Four of these hold a robot forearm's base 90.5 mm below the plate that carries its drives. The base has a 3.4 mm hole for each, reached from below; the plate is 7.5 mm thick and threaded M4 right through. A leg of the spool cage stands on the plate and covers more than half of each M4 hole, so nothing may stand proud there. Measured from the post's axis and the base's top, a 19 mm gearhead stands with its axis 13.07 mm to each side, from 60 to 88 mm up. A circuit board between 2 and 3.6 mm up leaves a notch of 3.5 mm radius. Toward the outside, a shell comes within 2.9 mm of the axis up to 3.5 mm, and then opens by more than 2 mm. With a 3 kg tool held out level, a post takes up to 170 N along its axis and about 12 N across it. We need 800 a year, for dry indoor use.

The gearheads leave 13.07 - 9.5 = 3.57 mm beside the axis. A 6 mm hexagon is 3.46 mm to its corners, so it clears them however the thread stops, and it gives a spanner its grip. The next size, 7 mm, could touch.

I turn the post from hexagon bar in 7075. Its lowest 4.5 mm is turned down to 5.5 mm round, because the corners would hit the shell there. The foot is tapped M3, 9 mm deep. The top runs out in an M4 stud, 7 mm long, so no screw head is needed above the plate. A stud of 7.5 mm would be just as long as the plate is thick, with no clearance under the cage's leg: one 0.1 mm too long would meet the leg before the post's shoulder seats. At 7 mm it ends 0.5 mm below the leg, and still has 5 mm of full thread.

The weakest place is the relief under the stud, 3.02 mm across. If the shoulder gave no help, 12 N × 45 mm would bend it with 200 MPa, and the 170 N adds 24. 7075-T6 yields at about 500.

CAD program (CadQuery, mm):

```python
"""Post."""

import math
import cadquery as cq

PITCH = {1.6: 0.35, 2: 0.4, 2.5: 0.45, 3: 0.5, 4: 0.7, 5: 0.8, 12: 1}
FLANGE_TOP = 18
POST_AF = 6
POST_STUD = 7  # ends 0.5 below the top of the plate, clear of the cage's leg
POST_TAP = 9
POST_FOOT_D = 5.5
POST_FOOT_L = 4.5
RELIEF = 1.5
PLATE_Z = 106
PLATE_T = 2.5
DECK_T = 7.5
DECK_Z = PLATE_Z + PLATE_T + DECK_T


def tapped(d, depth):
    """The room of a blind thread above z = 0, with its tap drill two pitches deeper."""
    drill = cq.Workplane("XY").circle((d - PITCH[d]) / 2).extrude(depth + 2 * PITCH[d])
    return drill.union(cq.Workplane("XY").circle(d / 2).extrude(depth))


def stud(d, length):
    """A stud above z = 0, from its relief to its chamfered end."""
    edge = 0.7 * PITCH[d]
    return (
        cq.Workplane("XY")
        .workplane(offset=RELIEF)
        .circle(d / 2)
        .extrude(length - RELIEF)
        .faces(">Z")
        .edges()
        .chamfer(edge)
        .union(cq.Workplane("XY").circle(d / 2 - edge).extrude(RELIEF))
    )


POST = DECK_Z - DECK_T - FLANGE_TOP

post = (
    cq.Workplane("XY")
    .circle(POST_FOOT_D / 2)
    .extrude(POST_FOOT_L)
    .faces(">Z")
    .workplane()
    .polygon(6, POST_AF / math.cos(math.radians(30)))
    .extrude(POST - POST_FOOT_L)
    .union(stud(4, POST_STUD).translate((0, 0, POST)))
    .cut(tapped(3, POST_TAP))
)

result = post
```
